This part closes the rear of a servo motor's housing and carries the rear bearing. Distances run rearward from the housing's end face; x and y are seen from the rear, y up.

- Housing: 60 mm square with relieved corners, bore 55; a soft sealant closes the joint face.
- Encoder cover: same outline, bore 55 and 6 deep, its face at 5 mm; the joint keeps out splashes.
- Bearing 28 x 8, from 4.5 to 12.5 mm, held by a plate behind it with three M2.5 threads on a 36 mm circle at 90, 210 and 330°.
- Encoder carrier: 47.8 mm across, also at 12.5 mm, three M2.5 at 30, 150 and 270° on that circle.
- M3 screws pass at (17, 27) and (26, 16), each repeated every 90°.
- Live terminals and cores reach 4.5 mm, at radii 17.5 to 23; three cores enter at the top, at radius 26.
- The winding's connection board, 50 mm across, lies 1 to 2.2 mm inside the housing; its live pins, at radius 16, reach 0.2 mm.
- Bearing load: 102 N radial, 184 N rearward (110 N of it from a wave washer at the motor's front bearing), 74 N forward.
- 20,000 a year.

The part needs a hub, screw bosses and a hollow for the terminals, all within a few millimetres, and 20,000 a year pays for a die. So it is die-cast in A380, then turned from both sides for the fits.

A 3 mm spigot centres it in the housing, and a second one with an O-ring groove centres and seals the cover. The bearing seat is bored to 28.01, with a 24 mm lip in front. The lip stands 0.05 mm clear, so the plate clamps on the bracket and never squeezes the bearing.

The front is hollowed to 10 mm, which leaves a 2.5 mm web and ample air round the terminals. That is too thin for M2.5 threads, so six bosses thicken it to 5 mm. The rearward 184 N is then 61 N a thread. At the top the spigot has a 10 mm notch, and a ramp at 30° to the axis leads the cores inward.

The part in CadQuery (millimetres):

```python
"""Rear bracket. z runs rearward from its front face, which lies on the housing's end face; sizes named ..._AT count from the motor's mounting face, 67.5 mm further forward."""

import math
import cadquery as cq

FRAME = 60  # across the flats
FLAT = 40  # width of each flat, between the corner reliefs
RELIEF_D = 60  # the reliefs clear the heads of M5 mounting screws
EDGE_R = 1.5
BRACKET_AT = 67.5
COVER_AT = 72.5
TIE = (17, 27)  # place of a tie screw; four, in a pinwheel
COVER_SCREW = (26, 16)  # place of a cover screw; four, in the other pinwheel
LEAD_IN = 0.5
STOCK = 0.5  # left on castings for machining
OUTSIDE_DRAFT = 1.7
INSIDE_DRAFT = 3.5
CAST_R, ROOT_R = 0.8, 0.55  # inside corners of castings: of pockets, and at the roots of ribs, bosses and spigots
M2_5 = (2.5, 0.45, 2.05, 2.9)
M3 = (3, 0.5, 2.5, 3.4)
SPIGOT_PLAY = 0.03
ORING_GROOVE_W = 1.35
ORING_GROOVE_DEPTH = 0.8
BORE = 55
REAR_BEARING = (12, 28, 8, 17.1, 4.8)  # 6001, clearance C3
SEAT_PLAY = 0.01
REAR_BEARING_AT = 72
END_PLAY = 0.05  # the retainer seats on the bracket, and the wave washer keeps the rear bearing against it
RETAINER_AT = REAR_BEARING_AT + REAR_BEARING[2]
BRACKET_T = COVER_AT - BRACKET_AT
REAR_SPIGOT_H, REAR_SPIGOT_ID = 3, 52
BRACKET_FACE = RETAINER_AT - BRACKET_AT
BRACKET_END, BRACKET_WEB, BRACKET_BOSS, BRACKET_HUB = 13.5, 10, 7.5, 3
COVER_SPIGOT_END, BRACKET_RIM_D = 10.5, 52.6
REAR_HUB_D, REAR_LIP_D = 32.6, 24
REAR_ORING = 7.5  # middle of its groove
CORE_NOTCH_W, CORE_RAMP = 10, 30  # the spigot is open for the power cores, and a ramp at this angle leads them inward
BOSS_CIRCLE, BOSS_W = 36, 5.4
RETAINER_ANGLE, CARRIER_ANGLE = 90, 30  # first of three screws each
CARRIER_D = 48


def lean(height, angle):
    return height * math.tan(math.radians(angle))


def polar(radius, angle):
    return radius * math.cos(math.radians(angle)), radius * math.sin(math.radians(angle))


def turned(point, angle):
    (c, s), (x, y) = polar(1, angle), point
    return x * c - y * s, x * s + y * c


def around(points, count):
    """The points, repeated count times round the axis."""
    return [turned(p, 360 * k / count) for k in range(count) for p in points]


def revolved(*points):
    """A half section (r, z), revolved about z; a third number rounds that corner."""
    sketch = cq.Sketch().polygon([p[:2] for p in (*points, points[0])])
    for r, z, radius in [p for p in points if len(p) > 2]:
        sketch = sketch.vertices(cq.NearestToPointSelector((r, z, 0))).fillet(radius).reset()
    return cq.Workplane("XZ").placeSketch(sketch).revolve(360, (0, 0, 0), (0, 1, 0))


def body_outline(inset=0, z=0):
    """The cross-shaped outline that housing, bracket and cover share."""
    flat, side, relief = FRAME / 2 - inset, FLAT / 2 - inset, RELIEF_D / 2 - inset - 0.01
    # the fillet between a side and the relief is centred at (x, side + EDGE_R)
    x = math.sqrt((relief + EDGE_R) ** 2 - (side + EDGE_R) ** 2)
    u, v = (n * relief / (relief + EDGE_R) for n in (x, side + EDGE_R))
    quarter = [(flat, side - EDGE_R), (flat - EDGE_R, side), (x, side), (u, v),
               (v, u), (side, x), (side, flat - EDGE_R), (side - EDGE_R, flat)]
    wire = cq.Workplane("XY", origin=(0, 0, z)).moveTo(flat, EDGE_R - side)
    for k in range(4):
        a, b, c, d, e, f, g, h = [turned(p, 90 * k) for p in quarter]
        wire = (
            wire.lineTo(*a).tangentArcPoint(b, relative=False)
            .lineTo(*c).tangentArcPoint(d, relative=False)
            .tangentArcPoint(e, relative=False)
            .tangentArcPoint(f, relative=False)
            .lineTo(*g).tangentArcPoint(h, relative=False)
        )
    return wire.close().val()


def rooted(body, added):
    """Both joined, with a fillet along the edges where they meet."""
    def meets(edge):
        middle = cq.Vertex.makeVertex(*edge.positionAt(0.5).toTuple())
        return all(middle.distance(part.val()) < 1e-3 for part in (body, added))

    return body.union(added).edges().filter(meets).fillet(ROOT_R)


def oring_groove(diameter, middle):
    bottom, half = diameter / 2 - ORING_GROOVE_DEPTH, ORING_GROOVE_W / 2
    return revolved((bottom, middle - half), (diameter / 2, middle - half), (diameter / 2, middle + half), (bottom, middle + half))


TIES, COVER_SCREWS = around([TIE], 4), around([COVER_SCREW], 4)
RETAINER_SCREWS = around([polar(BOSS_CIRCLE / 2, RETAINER_ANGLE)], 3)
CARRIER_SCREWS = around([polar(BOSS_CIRCLE / 2, CARRIER_ANGLE)], 3)
OUTSIDE = FRAME  # a radius that clears the whole body


def bracket_casting():
    """The rear bracket as it leaves the die, parted at its front face."""
    spigot, tip, end = BORE / 2 + STOCK, -REAR_SPIGOT_H - STOCK, BRACKET_END + STOCK
    seat, lip, shoulder = REAR_BEARING[1] / 2 - STOCK / 2, REAR_LIP_D / 2 - STOCK, REAR_BEARING_AT - BRACKET_AT + STOCK
    hub, recess, face = REAR_HUB_D / 2, CARRIER_D / 2 - STOCK, BRACKET_FACE + STOCK
    rim, step = BRACKET_RIM_D / 2 + STOCK, COVER_SPIGOT_END + STOCK
    flange = cq.Workplane(obj=cq.Solid.makeLoft(
        [body_outline(0, -STOCK), body_outline(lean(BRACKET_T + 2 * STOCK, OUTSIDE_DRAFT), BRACKET_T + STOCK)], True))
    casting = rooted(flange, revolved(
        (0, tip), (spigot, tip), (spigot + 0.2, 0), (spigot + 0.2, BRACKET_T), (spigot, step), (rim + 0.1, step, ROOT_R), (rim, end), (0, end)))
    # hollow side, toward the winding
    casting = casting.cut(revolved(
        (0, tip), (REAR_SPIGOT_ID / 2, tip), (REAR_SPIGOT_ID / 2 - lean(BRACKET_WEB - tip, INSIDE_DRAFT), BRACKET_WEB, CAST_R),
        (hub + lean(BRACKET_WEB - BRACKET_HUB, INSIDE_DRAFT), BRACKET_WEB, CAST_R), (hub, BRACKET_HUB), (0, BRACKET_HUB)))
    bosses = (
        cq.Workplane("XY", origin=(0, 0, BRACKET_BOSS))
        .polarArray(BOSS_CIRCLE / 2 - 1, CARRIER_ANGLE, 360, 6)
        .slot2D(2 + BOSS_W, BOSS_W)
        .extrude(BRACKET_WEB - BRACKET_BOSS + STOCK, taper=-6)
    )
    casting = rooted(casting, bosses)
    # notch and ramp for the power cores
    inside, ramp_end = BORE / 2 - lean(BRACKET_T + 1, CORE_RAMP), BRACKET_T + 1
    width = cq.Workplane("XY", origin=(0, 0, tip)).rect(CORE_NOTCH_W, 2 * FRAME).extrude(ramp_end - tip, taper=INSIDE_DRAFT)
    notch = (
        cq.Workplane("YZ")
        .polyline([(inside, tip), (FRAME / 2, tip), (FRAME / 2, -STOCK), (BORE / 2 + lean(STOCK, CORE_RAMP), -STOCK), (inside, ramp_end)])
        .close()
        .extrude(CORE_NOTCH_W, both=True)
        .intersect(width)
    )
    # cored bearing bore and recess for the encoder carrier
    core = revolved(
        (0, BRACKET_HUB), (lip, BRACKET_HUB), (lip + 0.2, shoulder), (seat - lean(face - shoulder, INSIDE_DRAFT), shoulder, 0.5),
        (seat, face), (recess - 0.1, face, ROOT_R), (recess, end), (0, end))
    return casting.cut(notch).cut(core)


def bracket_front_cut():
    """Turned outline (r, z) of the spigot toward the housing, from the tip."""
    r = (BORE - SPIGOT_PLAY) / 2
    return [(r - 0.3, -REAR_SPIGOT_H), (r, 0.3 - REAR_SPIGOT_H), (r, 0)]


def bracket_rear_cut():
    """Turned outline (r, z) of the rim and the spigot toward the cover, from the tip."""
    r, rim = (BORE - SPIGOT_PLAY) / 2, BRACKET_RIM_D / 2
    return [(rim - 0.3, BRACKET_END), (rim, BRACKET_END - 0.3), (rim, COVER_SPIGOT_END), (r - LEAD_IN, COVER_SPIGOT_END), (r, COVER_SPIGOT_END - LEAD_IN), (r, BRACKET_T)]


def bracket_bore():
    """Bored outline (r, z) of recess, bearing seat and lip, from the rear."""
    r, shoulder = (REAR_BEARING[1] + SEAT_PLAY) / 2, REAR_BEARING_AT - END_PLAY - BRACKET_AT
    return [(CARRIER_D / 2 + 0.3, BRACKET_END), (CARRIER_D / 2, BRACKET_END - 0.3), (CARRIER_D / 2, BRACKET_FACE), (r + 0.3, BRACKET_FACE),
            (r, BRACKET_FACE - 0.3), (r, shoulder), (REAR_LIP_D / 2, shoulder), (REAR_LIP_D / 2, BRACKET_HUB)]


bracket = bracket_casting()
for cut, way in ((bracket_front_cut(), -1), (bracket_rear_cut(), 1)):
    tip, past = cut[0][1], cut[0][1] + way
    bracket = bracket.cut(revolved((0, tip), *cut, (OUTSIDE, cut[-1][1]), (OUTSIDE, past), (0, past)))
bracket = bracket.cut(revolved((0, BRACKET_END), *bracket_bore(), (0, BRACKET_HUB)))
bracket = bracket.cut(oring_groove(BORE, REAR_ORING))
bracket = (
    bracket.copyWorkplane(cq.Workplane("XY", origin=(0, 0, BRACKET_END)))
    .pushPoints(TIES + COVER_SCREWS)
    .hole(M3[3])
    .pushPoints(RETAINER_SCREWS + CARRIER_SCREWS)
    .hole(M2_5[0])
)

result = bracket
```
